Two signal cables leave a motor through a slot in its flat top, and need a hood that turns them forward, seals the slot and takes a pull. 300 a year.

Measured from the slot's centre, forward positive:
- Slot: 14 mm across, 7 mm along. The flat lies 40 mm above the motor's axis and ends 9.5 mm behind the slot; another hood starts 31.5 mm ahead. The joint between the motor's rear cover, which has the slot, and its rear shield crosses the flat 8.5 mm ahead.
- Threads for M2.5 x 12 pan-head screws, 5.5 mm deep, at ±12.5 mm across, 5 mm behind and 5.5 mm ahead.
- A rubber sheet, 0.8 mm thick when pressed, lies under the hood.
- Cables: 5 mm each, 8.4 mm apart, moulded into one rubber block. Its waist is 15.7 mm wide, 7.3 mm high and 4 mm long; behind it is a flange 8.2 mm high and 2 mm thick. The plugs are already on.
- The motor is passed through a 115 mm bore, so nothing may lie more than 57 mm from its axis.

Since the plugs are already on, the cables can't be threaded through a hole. The hood is therefore open below and is lowered over them.

Its front wall, 4 mm thick, has a notch of 15.4 x 7 mm, rounded on top. That is slightly smaller than the rubber waist, so the screws squeeze the block on all sides and down onto the sheet. The taller flange sits behind the wall and takes a pull. Behind it a hollow, 16 mm wide and 8.5 mm high, gives the cores room to turn down into the slot.

The front wall stands over the joint in the flat, and only 0.5 mm of it presses the sheet on the slot's side. The screws' play of 0.2 mm and a print's usual error of 0.3 mm can use that up, and water in the joint could then creep under the sheet to the slot. The hood and sheet alone wouldn't surely seal it, so the joint gets neutral-cure silicone over the hood's full 32 mm. It closes metal to metal and can't be filled afterwards, so the bead goes on the cover's joint face before the cover is screwed on, and what squeezes out is wiped flush before the sheet is pressed down. Whenever the cover has been off, both faces are cleaned and get a new bead.

The hood is 32 mm wide, 21 mm long and 10.5 mm high. Its top corners stay within 54 mm of the axis, so it passes the bore. The four screw heads sit in side notches, 6.7 mm above the foot, which leaves about 4.5 mm of screw in the thread.

Hollow, notch and screw seats come straight out of nylon powder printing, in PA12 dyed black. At 300 a year that avoids a mould.

The model, in OpenSCAD:

```openscad
// Signal outlet: the hood over the cable slot.
// Y points up from its foot and Z forward from its back edge; the slot's centre is at x = 0, z = 9.
// The motor's joint runs under the front wall at z = 17.5, and is sealed with silicone over the hood's width.

$fn = 96;
eps = 0.01;

CLEAR = 2.9;                    // for M2.5
SIGNAL_SIZE = [32, 10.5, 21];
SIGNAL_SCREW = [12.5, 4, 14.5];
SIGNAL_SCREW_SEAT = 6.7;
SIGNAL_SCREW_SEAT_D = 5.6;
SIGNAL_CABLE_D = 5;
SIGNAL_CABLE_X = 4.2;
SIGNAL_ROUND = 1.5;
SIGNAL_TOP_ROUND = 0.8;
OUTLET_ROOM = 16;
OUTLET_BACK = 2.5;
OUTLET_ROOF = 2;
GRIP_WALL = 1;
GRIP_L = 4;

SIGNAL_BOLTS = [for (side = [-1, 1], z = [SIGNAL_SCREW[1], SIGNAL_SCREW[2]]) [side * SIGNAL_SCREW[0], z]];
UPWARD = [-90, 0, 0];           // turns Z onto Y


// The seats of screw heads, open to the sides.
module screw_notches(points, seat, width, height) {
    for (p = points)
        hull()
            for (x = [p[0], p[0] + sign(p[0]) * width])
                translate([x, seat, p[1]])
                    rotate(UPWARD)
                        cylinder(d = width, h = height - seat + eps);
}

// A round post with a rounded top edge.
module corner_post(radius, height, top_round) {
    rotate_extrude()
        polygon(concat(
            [[0, 0], [radius, 0]],
            [for (i = [0:24])
                let (a = i * 90 / 24)
                [radius - top_round + top_round * cos(a), height - top_round + top_round * sin(a)]],
            [[0, height]]
        ));
}

// The body of a cable outlet, which runs along Z from 0.
module outlet_body(size, radius, top_round) {
    hull()
        for (x = [-1, 1] * (size[0] / 2 - radius), z = [radius, size[2] - radius])
            translate([x, 0, z])
                rotate(UPWARD)
                    corner_post(radius, size[1], top_round);
}

// The waist of a cord grip, and its notch in the outlet: flat below and round over its cables.
module grip_section(cable_d, spacing = 0) {
    radius = cable_d / 2 + GRIP_WALL;
    width = spacing + 2 * radius;
    round_r = radius - 0.5;
    hull() {
        translate([-width / 2, -eps])
            square([width, radius + eps]);
        for (side = [-1, 1])
            translate([side * (width / 2 - round_r), 2 * radius - round_r])
                circle(r = round_r);
    }
}

// The hollow of a cable outlet.
module outlet_room(size) {
    translate([-OUTLET_ROOM / 2, -eps, OUTLET_BACK])
        cube([OUTLET_ROOM, size[1] - OUTLET_ROOF + eps, size[2] - GRIP_L - OUTLET_BACK]);
}

module outlet() {
    height = SIGNAL_SIZE[1];
    length = SIGNAL_SIZE[2];
    difference() {
        outlet_body(SIGNAL_SIZE, SIGNAL_ROUND, SIGNAL_TOP_ROUND);
        screw_notches(SIGNAL_BOLTS, SIGNAL_SCREW_SEAT, SIGNAL_SCREW_SEAT_D, height);
        outlet_room(SIGNAL_SIZE);
        translate([0, 0, length - GRIP_L - eps])
            linear_extrude(GRIP_L + 2 * eps)
                grip_section(SIGNAL_CABLE_D, 2 * SIGNAL_CABLE_X);
        for (p = SIGNAL_BOLTS)
            translate([p[0], -eps, p[1]])
                rotate(UPWARD)
                    cylinder(d = CLEAR, h = height + 2 * eps);
    }
}

outlet();
```
